Front and rear, a bar runs under the case of a TV stand between two legs whose facing sides are 1,100 mm apart, stiffening the case's bottom and steadying the legs when the stand is dragged. The case's underside is 158 mm above the floor, and a cleaner 100 mm high must pass below the bar. Each leg offers 8 mm dowels, 15 mm proud, 10 and 28 mm below that underside and 11 mm from the leg's inner face; the 22 mm bottom takes 4x55 screws at the bar's middle and 450 mm to each side of it. With two in each stand, 20,000 are needed a year.

A plain sawn strip does this job: MDF, 1,100 x 22 x 38 mm, with square ends and every hole bored in a jig. A height of 38 mm leaves 120 mm above the floor and puts both dowels inside the end face. A width of 22 mm centres the dowels and brings the bar flush with the legs' inner faces.

The three screws go straight up through the full height, in 4.5 mm holes countersunk from below. They reach 17 mm into the 22 mm bottom, so they hold without breaking through, and they can be driven from the open underside.

The dowel holes are 16 mm deep, 1 mm more than the dowels need, which leaves room for glue.

The model, in FreeCAD:

```python
"""Apron."""

import FreeCAD as App
import Part
from FreeCAD import Vector

APRON_L = 1100
APRON_H = 38
APRON_T = 22
DOWEL_L = 30
HOLE_SPARE = 1  # depth under a dowel
DOWEL_D, DOWEL_DROPS = 8, (10, 28)  # measured down from the top
APRON_SCREW_D, APRON_SCREW_CLEAR = 4, 4.5
APRON_SCREWS = (-450, 0, 450)

bar = Part.makeBox(APRON_L, APRON_T, APRON_H, Vector(-APRON_L / 2, -APRON_T / 2, -APRON_H))

holes = []

# screw holes, countersunk from below
for x in APRON_SCREWS:
    bottom = Vector(x, 0, -APRON_H)
    holes.append(Part.makeCylinder(APRON_SCREW_CLEAR / 2, APRON_H, bottom))
    holes.append(Part.makeCone(APRON_SCREW_D, 0, APRON_SCREW_D, bottom))  # 90 degrees

# dowel holes in both ends
for end in (-1, 1):
    for drop in DOWEL_DROPS:
        holes.append(
            Part.makeCylinder(
                DOWEL_D / 2,
                DOWEL_L / 2 + HOLE_SPARE,
                Vector(end * APRON_L / 2, 0, -drop),
                Vector(-end, 0, 0),
            )
        )

result = bar.cut(holes[0].multiFuse(holes[1:])).removeSplitter()
Part.show(result)
```
